A belt roller turns on a ball bearing beside an aluminium 6061 plate. This part holds the bearing off the plate.

From the plate's face:
- the bearing's near side is at 18.2 mm. Its inner ring is 10 mm in bore and 20 outside, and only that ring may be touched;
- a circlip in the roller lies just before the bearing, from 16.95 mm on, and its lugs reach in to a radius of 10.7;
- one M10 screw passes through the inner ring and this part into the plate, and clamps all three with 25 kN;
- the belt runs 26 mm out and pulls sideways with up to 3.1 kN.

The plate yields at 276 MPa. Four per machine, 1,200 a year.

The post is a thick sleeve under 25 kN, with a belt trying to tip it. It is round all over, so it is turned from bar, with a 10.2 bore for the screw.

At the bearing the neck is 15 in diameter, well inside the inner ring. Its chamfered end has 81 mm², so the clamp load gives 308 MPa. Mild steel S235 would yield; cold-drawn C45 bar of this size, at 410 MPa or more, holds.

The foot is 21 in diameter. On the neck's 95 mm² the plate would see 263 MPa before the belt even pulls, but on the foot's 265 mm² it sees 94. The belt's moment is 3.1 kN x 26 = 81 N m. The foot stays pressed all round up to 25 kN x (10.5² + 5.1²)/(4 x 10.5) = 81 N m, so at peak pull it is at its limit, with no reserve.

The wide part stops at 15.7, short of the circlip.

The model, in build123d:

```python
"""Back post."""

from collections import namedtuple
from build123d import *

UP = (0, 0, 1)
IDLER_R = 50
BEARING_BORE = 10
BEARING_W = 14.3
Idler = namedtuple("Idler", "name pin screw start end rim")
BACK_IDLER = Idler("Back", 32.5, 45, 9, 43, IDLER_R)


def spot(place, point):
    return (place * Pos(point)).position


def heading(place, way):
    return spot(place, way) - place.position


def outline(points):
    """A sketch through corners (u, v) or (u, v, radius)."""
    with BuildSketch(mode=Mode.PRIVATE) as sketch:
        with BuildLine():
            Polyline(*[p[:2] for p in points], close=True)
        make_face()
        for u, v, radius in [p for p in points if len(p) == 3 and p[2]]:
            fillet(sketch.vertices().sort_by_distance((u, v, 0))[0], radius)
    return sketch.sketch


def turned(profile, place=Pos(), mode=Mode.ADD):
    """Revolves corners (radius, z) about the z of the place."""
    revolve(place * (Plane.XZ * outline(profile)), Axis(place.position, heading(place, UP)), mode=mode)


def post_profile(idler):
    """The screw clamps the bearing's inner ring on the neck; the wide foot takes the belt's moment."""
    r, h = BEARING_BORE / 2 + 0.1, idler.pin - BEARING_W
    return [(r, h), (7.2, h), (7.5, h - 0.3), (7.5, h - 2), (10.5, h - 2.5), (10.5, 0), (r, 0)]


with BuildPart() as post:
    turned(post_profile(BACK_IDLER))

result = post.part
```
